We service the heaters of a laboratory instrument from below, through an opening of 254 x 88 mm in its base. This part closes that opening.

Measured from the opening's centre, with x to the right and y to the rear, the base has M4 threads at x ±90, y ±50. Its underside is flat and stands 16 mm above the bench. A rubber foot begins at x 136, and the heads of two hinge screws reach back to y -71.

Above the opening are 24 V heating elements that reach 120 °C. No finger or tool may get to them while the part is in place. It bears nothing but its own weight. Spilt ethanol may run over it. It should come off with a common key. We build 600 instruments a year.

Nothing loads this cover, so a flat sheet will do: 1 mm DC01 steel, laser-cut and zinc-plated, without folds. It has no vents, so nothing can be poked through to the hot elements.

It measures 266 x 112 mm. Along the sides it laps the base by 12 mm, which puts the four 4.5 mm screw holes midway between the opening and the sheet's edge. At the ends, where there are no screws, 6 mm of lap is enough, and 3 mm stay free beside the foot.

The sheet weighs 26.6 x 11.2 x 0.1 x 7.85 = 234 g, or 2.3 N on four M4 screws. With button heads 2.2 mm high below it, 16 - 1 - 2.2 = 12.8 mm remain above the bench. The corners are rounded to 4 mm.

CAD program (CadQuery, mm):

```python
"""Hatch."""

import cadquery as cq

CLEAR4 = 4.5
SKIN = 1
HATCH_L, HATCH_W = 254, 88              # the heaters come out through the base

HATCH_BOLTS = [(x, side * (HATCH_W / 2 + 6)) for x in (-90, 90) for side in (-1, 1)]

result = (
    cq.Workplane("XY")
    .rect(HATCH_L + 12, HATCH_W + 24)
    .extrude(SKIN)
    .edges("|Z")
    .fillet(4)
    .cut(cq.Workplane("XY").pushPoints(HATCH_BOLTS).circle(CLEAR4 / 2).extrude(SKIN))
)
```
